We need the right-hand side member of a portable frame that sits flat on a switchgear door. It fills the 419.1 mm between a lower end plate and an upper cross member, both 38.1 mm deep. Each is held by one M8 screw on the member's axis, reaching up to 19.4 mm into it.

All heights are from the lower end. A magnet plate is bolted to the outer side at 11.5 and 115.5 mm. On the front are a solenoid bracket at 63 and 120 mm, a handle at 174 and 366 mm, and a saddle at 252 and 306 mm. All use M8 screws on the face's centreline, and the bracket must slide when the unit is set up. A 5 mm pin crosses the member at 248.65 mm, 19.05 mm off the door. The saddle pulls with up to 606 N toward the door at the pin's height. Indoor use, 60 a year.

Eight M8 screws on two faces, one pair of them adjustable, call for slots rather than tapped holes. A 38.1 mm square T-slot profile in 6063-T6 matches the depth of both neighbours and gives a slot on every side, so nothing needs drilling for the brackets.

It is sawn to 419.1 mm. The profile's 6.8 mm core hole is already the tapping size for M8, so each end is only tapped, 22 mm deep, which takes the 19.4 mm of screw.

The saddle's pull bends the rail above the upper magnet screw with at most 606 N x 133 mm = 81 N m. With a section modulus of about 4300 mm³ that is 19 MPa, so stiffness and slots decide the profile, not strength.

The only cross hole is 5.5 mm, drilled right through at mid-depth. It clears the 5 mm pin by 0.25 mm all round.

CAD program (build123d, mm):

```python
"""Right rail.

The brief's heights run along y from the lower end. x and z start at the rail's axis: the door lies at z = -19.05 and the outer side faces +x.
"""

from build123d import *

RIGHT = (1, 0, 0)
FAR = (0, 1, 0)
NEAR = (0, -1, 0)
UP = (0, 0, 1)
ORIGIN = (0, 0, 0)
ON_BASE = (Align.CENTER, Align.CENTER, Align.MIN)
TAP_DRILL = {3: 2.5, 4: 3.3, 5: 4.2, 6: 5.0, 8: 6.8}
CLEAR = {3: 3.4, 4: 4.5, 5: 5.5, 6: 6.6, 8: 9.0}
PLATE = 6.35
RAIL, RAIL_R = 38.1, 3
SLOT_W, SLOT_LIP, SLOT_ROOM, SLOT_SHOULDER, RAIL_CORE = 8.2, 3.2, 18, 11, 6.6
RAIL_VOID, RAIL_VOID_AT = 5.8, 14
RAIL_L = 419.1
RAIL_THREAD = 22
SADDLE_Y = 245
LOCK_Y = 10  # the pin, above the saddle's lower edge


def at(point, out=UP, along=None):
    """A place whose z points out of a face."""
    return Plane(point, x_dir=along, z_dir=out).location


def on(points, out=UP):
    return Locations(*[at(point, out) for point in points])


def rod(points, way, d, length, mode=Mode.ADD):
    """A round boss from each point along a direction."""
    with on(points, way):
        Cylinder(d / 2, length, align=ON_BASE, mode=mode)


def bore(points, way, d, depth):
    rod(points, way, d, depth, Mode.SUBTRACT)


def rail_section():
    lip, floor = RAIL / 2 - SLOT_LIP, SLOT_ROOM / 2 - SLOT_SHOULDER + RAIL_CORE
    side = [(floor, RAIL_CORE), (SLOT_ROOM / 2, SLOT_SHOULDER), (SLOT_ROOM / 2, lip), (SLOT_W / 2, lip), (SLOT_W / 2, RAIL / 2)]
    with BuildSketch(Plane.XZ) as section:
        RectangleRounded(RAIL, RAIL, RAIL_R)
        with PolarLocations(0, 4):
            Polygon(*side, *[(-x, y) for x, y in reversed(side)], align=None, mode=Mode.SUBTRACT)
        with GridLocations(2 * RAIL_VOID_AT, 2 * RAIL_VOID_AT, 2, 2):
            RectangleRounded(RAIL_VOID, RAIL_VOID, 1, mode=Mode.SUBTRACT)
        Circle(TAP_DRILL[8] / 2, mode=Mode.SUBTRACT)
    return section.sketch


def make_left_rail():
    with BuildPart() as rail:
        extrude(rail_section(), RAIL_L, dir=FAR)
        bore([ORIGIN], FAR, 8, RAIL_THREAD)
        bore([(0, RAIL_L, 0)], NEAR, 8, RAIL_THREAD)
    return rail.part


with BuildPart() as rail:
    add(make_left_rail())
    with on([(RAIL / 2, SADDLE_Y + LOCK_Y - PLATE, 0)], RIGHT):
        Hole(CLEAR[5] / 2)

result = rail.part
```
